This part ends a 1/4 inch gas line in a metal gasket face seal. Distances run back from the sealing line.

- Seal on a 7.85 mm circle against an annealed stainless gasket, 11.9 × 5.6 × 0.7 mm. Tightening sinks the part at most 0.09 mm into it.
- A retainer fits round an 11.4 mm cylinder at the front.
- A nut pushes forward at 4.8 mm with an estimated 9.5 kN. It slides on from the rear; its back bore is 9.1 mm and its thread's crests are 12.75 mm across.
- The rear, at most 21 mm back, is butt welded without filler to 316L tube, 6.35 mm outside, 0.89 mm wall, 0.005 to 0.012% sulphur. The weld head grips at least 8 mm of cylinder.
- Hold 350 bar and high vacuum; survive baking at 200 °C.
- Carry high-purity gas without trapped volumes, and take repeated new gaskets.
- Make 50,000 a year.

The seal must dent the gasket many times without flattening, while the other end must weld to 316L. Strain-hardened bar with matching sulphur, certified as both 316 and 316L, does both. Turning keeps its cold work, which hot forging would remove.

A round bead of 0.8 mm radius stands 0.4 mm proud, so the face stays 0.31 mm clear after tightening. It is honed after turning, then electropolished.

The nut bears on a 12.65 mm collar, which runs just inside the thread. Its 53 mm² of contact carries 9.5 kN at 180 MPa. The head drops to 11.4 mm for the retainer. An 8.9 mm neck guides the nut, and a 0.25 mm deep relief keeps the root radius out from under its lip. A cone at 60° to the axis leads the nut up from the stub.

The stub is 9.6 mm long and matches the tube. Its 4.57 mm bore runs straight through and opens to the gasket's 5.6 mm hole. At 350 bar the hoop stress is 110 MPa, against about 205 MPa yield where the weld softens it.

The model, in CadQuery:

```python
"""Gland, with z from the weld end forward to the sealing bead. bead_stock: what stands on the bead until it is superfinished."""

from math import radians, sqrt, tan
import cadquery as cq

LENGTH = 18.3  # weld end to the bead's crest
TUBE_D = 6.35
TUBE_WALL = 0.89
STUB_L = 9.6
DEBURR_R = 0.1
NECK_D = 8.9
COLLAR_D = 12.65
COLLAR_L = 1.7
HEAD_D = 11.4
CREST_TO_SHOULDER = 4.8
CONE_ANGLE = 60  # from the axis; leads the nut onto the neck
BLEND_R = 0.4  # both ends of the cone
EDGE_R = 0.2  # the collar's edges
ROOT_R = 0.25  # inside corners
HEAD_CHAMFER = 0.3  # leads a gasket retainer on
RELIEF_L = 0.9
RELIEF_DEPTH = ROOT_R  # sinks the whole root radius below the neck
RELIEF_ANGLE = 25
BEAD_D = 7.85  # circle of the crest
BEAD_H = 0.4
BEAD_R = 0.8
MOUTH_D = 5.6  # as the gasket's hole
MOUTH_ANGLE = 45
BORE_D = TUBE_D - 2 * TUBE_WALL  # straight through
RELIEF_D = NECK_D - 2 * RELIEF_DEPTH
NECK_Z = STUB_L + (NECK_D - TUBE_D) / 2 / tan(radians(CONE_ANGLE))
SHOULDER_Z = LENGTH - CREST_TO_SHOULDER
RAMP_Z = SHOULDER_Z - RELIEF_L
RELIEF_Z = RAMP_Z + RELIEF_DEPTH / tan(radians(RELIEF_ANGLE))
HEAD_Z = SHOULDER_Z + COLLAR_L
FACE_Z = LENGTH - BEAD_H
MOUTH_Z = FACE_Z - (MOUTH_D - BORE_D) / 2 / tan(radians(MOUTH_ANGLE))


def corner(d, z):
    """Selects the corner of the half section at the given diameter and z."""
    return cq.selectors.NearestToPointSelector((d / 2, z, 0))


bead_stock = 0

bead_w = 2 * sqrt((BEAD_R + bead_stock) ** 2 - (BEAD_R - BEAD_H) ** 2)
wall = (
    cq.Workplane("XY")
    .moveTo((BEAD_D - bead_w) / 2, FACE_Z).lineTo(MOUTH_D / 2, FACE_Z)  # land inside the bead
    .lineTo(BORE_D / 2, MOUTH_Z).lineTo(BORE_D / 2, 0)  # bore
    .lineTo(TUBE_D / 2, 0).lineTo(TUBE_D / 2, STUB_L)  # stub
    .lineTo(NECK_D / 2, NECK_Z).lineTo(NECK_D / 2, RAMP_Z)  # neck
    .lineTo(RELIEF_D / 2, RELIEF_Z).lineTo(RELIEF_D / 2, SHOULDER_Z)  # relief
    .lineTo(COLLAR_D / 2, SHOULDER_Z).lineTo(COLLAR_D / 2, HEAD_Z)  # collar
    .lineTo(HEAD_D / 2, HEAD_Z).lineTo(HEAD_D / 2, FACE_Z)  # head
    .lineTo((BEAD_D + bead_w) / 2, FACE_Z)  # face outside the bead
    .threePointArc((BEAD_D / 2, LENGTH + bead_stock), ((BEAD_D - bead_w) / 2, FACE_Z))  # sealing bead
    .close()
)
half = (
    cq.Sketch()
    .face(wall.val())
    .vertices(corner(TUBE_D, 0)).fillet(DEBURR_R).reset()
    .vertices(corner(TUBE_D, STUB_L) + corner(NECK_D, NECK_Z)).fillet(BLEND_R).reset()
    .vertices(corner(COLLAR_D, SHOULDER_Z) + corner(COLLAR_D, HEAD_Z)).fillet(EDGE_R).reset()
    .vertices(corner(RELIEF_D, SHOULDER_Z) + corner(HEAD_D, HEAD_Z)).fillet(ROOT_R).reset()
    .vertices(corner(BEAD_D - bead_w, FACE_Z) + corner(BEAD_D + bead_w, FACE_Z)).fillet(ROOT_R).reset()  # bead's feet
    .vertices(corner(HEAD_D, FACE_Z)).chamfer(HEAD_CHAMFER).reset()
)
gland = cq.Workplane("XZ").placeSketch(half).revolve(360, (0, 0, 0), (0, 1, 0))

result = gland
```
